- Rear mounting point of an electric push rod: it ties the gear case's cover to a fork on the machine.
- Load: 6,100 N push or pull along the axis when the rod jams. No side load.
- Datum: the cover's outer seat, a flat 34 mm across.
- Cover: 8.5 mm thick between its outer and inner seats. The opening is 16.3 mm round with two flats 14.5 mm apart at its narrowest. An 18 x 2 mm O-ring lies in a recess 22.6 mm wide and 1.5 mm deep in the outer seat.
- Inside the cover, a turning screw ends 28.5 mm ahead of the datum.
- Clevis pin: 12.7 mm, 20 mm behind the datum, parallel to the flats.
- Fork: 30 mm between the ears, 20 mm deep from the pin, ear ends rounded to 15 mm.
- Mud, pressure washing, −30 to +70 °C.
- Quantity: 20,000 a year.

One turned piece of C45 serves as eye, collar and stud, so no joint lies between them. It is turned from bar, the flats are milled, the hole is cross drilled and reamed, and it gets a black zinc flake coat.

In push, a 32 mm collar bears on the cover outside the O-ring recess: 6,100 N / 373 mm² = 16 MPa on the aluminium. The collar is wider than the fork, so it starts 17 mm from the pin, 2 mm clear of the ears. In pull, an M14x1.5 stud with a nut and washer takes over. Its 11.7 mm relief is the weakest section, at 6,100 / 107.5 = 57 MPa.

Flats 14.2 mm apart keep the eye from turning in the cover. That shank is 8 mm long, 0.5 mm less than the cover's thickness, so the nut clamps the cover and not the shank.

The head is 26 mm round, which leaves 2 mm each side in the fork. Its end corners swing about 17.2 mm from the pin, inside the 20 mm depth.

The part in OpenSCAD (millimetres):

```openscad
// Rear eye.

$fn = 96;
eps = 0.01;

EDGE = 0.3;  // broken edges of turned pieces
PIN_D = 13;
REAR_HOLE = -20;
REAR_AF = 14.2;
REAR_EYE = [[26, -31.5, -3], [32, -3, 0], [16, 0, 8], [14, 8, 19]];  // M14x1.5 stud
REAR_RELIEF = [11.7, 8, 10.5];

// An edge is broken at a free end or where the neighbouring step is smaller.
function is_broken(steps, k, neighbour) =
    neighbour < 0 || neighbour >= len(steps) || steps[k][0] > steps[neighbour][0];

// [r, z] along turned steps with their edges broken.
function contour(steps) = [
    for (k = [0 : len(steps) - 1])
        let (r = steps[k][0] / 2, start = steps[k][1], end = steps[k][2])
        each concat(
            is_broken(steps, k, k - 1) ? [[r - EDGE, start], [r, start + EDGE]] : [[r, start]],
            is_broken(steps, k, k + 1) ? [[r, end - EDGE], [r - EDGE, end]] : [[r, end]]
        )
];

// What is revolved about z.
module half_section(outside, groove) {
    difference() {
        polygon(concat(
            contour(outside),
            [[0, outside[len(outside) - 1][2]], [0, outside[0][1]]]
        ));
        translate([groove[0] / 2, groove[1]])
            square([groove[0] / 2, groove[2] - groove[1]]);
    }
}

// What two flats take off a shaft.
module flats(across, height) {
    for (side = [0, 1])
        mirror([0, side, 0])
            translate([-across, across / 2, 0])
                cube([2 * across, across / 2, height]);
}

difference() {
    rotate_extrude()
        half_section(REAR_EYE, REAR_RELIEF);
    flats(REAR_AF, REAR_EYE[2][2] + eps);
    translate([0, 0, REAR_HOLE])
        rotate([0, 90, 0])
            cylinder(d = PIN_D, h = REAR_EYE[1][0] + 2 * eps, center = true);
}
```
